Beside each of two wheels, a mobile robot needs a removable flat cover that also carries sensors, 400 a year. Sideways from the neighbouring hatch's edge and up from the floor, the next panel begins at 285 mm up to a height of 178 mm, and at 261 mm above that; scanners look out over the cover from 290 mm, and 20 mm must stay free below. M4 threads lie at (15, 267) and (177, 267), magnets of 25 N at (15, 42) and (273, 42). It carries a camera, for a window of 40 × 62 mm with corners of 16 mm radius, at (43, 182) with fixings at (28, 24) and (−28, −24) from its centre, M18 lamps 53 mm above and below it, and a distance sensor, for a window of 24 × 70 mm with corners of 11 mm radius, at (177, 206) with fixings 45 mm above and below. A rubber safety edge on its front, whose lead enters at (253, 42), may press with 50 N over the open wheel arch, 230 mm wide.

Steel lets the magnets hold the foot, so only two screws remain, both at the top where they are easy to reach. The cover is one flat piece of 1.52 mm DC01, laser-cut and powder coated. It is 255 mm high, from 25 to 280 mm above the floor, and steps in at 177 mm to follow the next panel with a 1 mm gap.

The camera and the distance sensor look through rounded windows and hang on M3 studs pressed into 3 mm holes, so neither can be undone from outside. The lamps pass 18.4 mm holes, and the safety edge's lead a 6 mm hole that takes a rubber sleeve.

Over the wheel arch the sheet is unsupported. If only its lowest 80 mm carry the 50 N, the stress is (50 × 230 / 4) / (80 × 1.52² / 6) = 93 MPa, which soft sheet steel stands without a fold.

CAD program (CadQuery, mm):

```python
"""Wheel cover camera. x = 0 is the robot's middle, 175 from the hatch's edge, and the cover lies toward -x; z = 0 is the floor, and the cover's front is at y = -320."""

import cadquery as cq

SKIN = 1.52
CLEAR = {4: 4.5}
HALF_W = 320
SKIRT_LOW = 25
SKIRT_TOP = 280
HATCH_X, WING_X, JOG_X, JOG_Z, SKIRT_GAP = 175, 460, 436, 178, 1  # seams of the skirt
TOP_ROW, LOW_ROW = 267, 42  # the skirt's screws; the magnets that hold its foot, behind the bumper
SONAR_THREAD = 18
SIDE_SLOT, SIDE_CAMERA = (352, 206), (-218, 182)
SIDE_SPOT = 53
WINDOW_UNITS = {"Slot sensor": (24, 70, 11), "Docking camera": (40, 62, 16)}
SLOT_STUDS = [(0, 45), (0, -45)]
CAMERA_STUDS = [(-28, 24), (28, -24)]
EDGE_LEAD_X = 428
EDGE_SLEEVE = 6

SIDE_FACE = cq.Workplane("XZ", origin=(0, -HALF_W, 0))  # the skin's outer face toward -y


def window(name, at):
    w, h, r = WINDOW_UNITS[name]
    return SIDE_FACE.center(*at).rect(w, h).extrude(-SKIN).edges("|Y").fillet(r)


def holes(points, d):
    return SIDE_FACE.pushPoints(points).circle(d / 2).extrude(-SKIN)


points = [
    (-HATCH_X - SKIRT_GAP, SKIRT_TOP),
    (-HATCH_X - SKIRT_GAP, SKIRT_LOW),
    (-WING_X + SKIRT_GAP, SKIRT_LOW),
    (-WING_X + SKIRT_GAP, JOG_Z - SKIRT_GAP),
    (-JOG_X + SKIRT_GAP, JOG_Z - SKIRT_GAP),
    (-JOG_X + SKIRT_GAP, SKIRT_TOP),
]
slot_at = (-SIDE_SLOT[0], SIDE_SLOT[1])
studs = [(slot_at[0] + u, slot_at[1] + v) for u, v in SLOT_STUDS]
studs += [(SIDE_CAMERA[0] + u, SIDE_CAMERA[1] + v) for u, v in CAMERA_STUDS]
spot_lamps = [(SIDE_CAMERA[0], SIDE_CAMERA[1] + way * SIDE_SPOT) for way in (-1, 1)]

panel = (
    SIDE_FACE.polyline(points).close().extrude(-SKIN)
    .cut(window("Slot sensor", slot_at))
    .cut(window("Docking camera", SIDE_CAMERA))
    .cut(holes(studs, 3))
    .cut(holes(spot_lamps, SONAR_THREAD + 0.4))
    .cut(holes([(-SIDE_SLOT[0], TOP_ROW), (-190, TOP_ROW)], CLEAR[4]))
    .cut(holes([(-EDGE_LEAD_X, LOW_ROW)], EDGE_SLEEVE))
)

result = panel
```
